- Joins the 16 rotor bars of a small two-pole induction motor electrically, at one end of the core.
- Bars: round copper, 2.5 mm, straight but leaning 4.1 degrees sideways. In the middle of the ring's place, 1.5 mm beyond the core, their centres lie on a 24.9 mm circle.
- Bars end 3 mm beyond the core.
- Neighbours: core 29.5 mm across; next to it on the shaft a hub of 19.5 mm, 4.5 mm long, then a 28 mm disc.
- At assembly a fixed ring with a 29.8 mm bore passes over.
- The ring's current is 2.56 times that of one bar.
- The joined cage is later heated to 320 °C, and runs at 12,000 rpm.
- 4,000 a year, two to a motor.

The ring should run no hotter than the bars. A bar has 4.9 mm² of copper, so 2.56 times its current asks for 12.6 mm². A section of 4.4 x 3 mm gives 13.2 mm². Copper ETP, the bars' own metal, keeps the resistance low. The ring is turned from tube, which wastes little, and then drilled.

The 16 holes are drilled straight, parallel to the axis, although the bars lean. Over 3 mm a bar moves sideways by 0.21 mm, so it sweeps 2.72 mm, and a 2.75 mm hole just passes it. The space left takes silver braze, which stands the later 320 °C where soft solder would melt.

The outside is 29.3 mm, inside the core's diameter, and the bore is 20.5 mm, clear of the hub. That leaves 0.8 mm of copper on both sides of the holes.

The model, in CadQuery:

```python
"""End ring."""

import math
import cadquery as cq

CORE_L = 90
SLOTS = 12
BARS = 16
BAR_CIRCLE = 24
RING_ID, RING_OD, RING_L, RING_HOLE = 20.5, 29.3, 3, 2.75
SKEW = 360 / SLOTS  # of the bars: one stator slot

BAR_LEAN = BAR_CIRCLE * math.tan(math.radians(SKEW / 2)) / CORE_L
HOLE_SHIFT = BAR_LEAN * (CORE_L + RING_L) / 2
HOLE_RADIUS = math.hypot(BAR_CIRCLE / 2, HOLE_SHIFT)
HOLE_ANGLE = math.degrees(math.atan2(HOLE_SHIFT, BAR_CIRCLE / 2))

ring = (
    cq.Workplane("XY")
    .circle(RING_OD / 2)
    .circle(RING_ID / 2)
    .polarArray(HOLE_RADIUS, HOLE_ANGLE, 360, BARS)
    .circle(RING_HOLE / 2)
    .extrude(RING_L)
)

result = ring
```
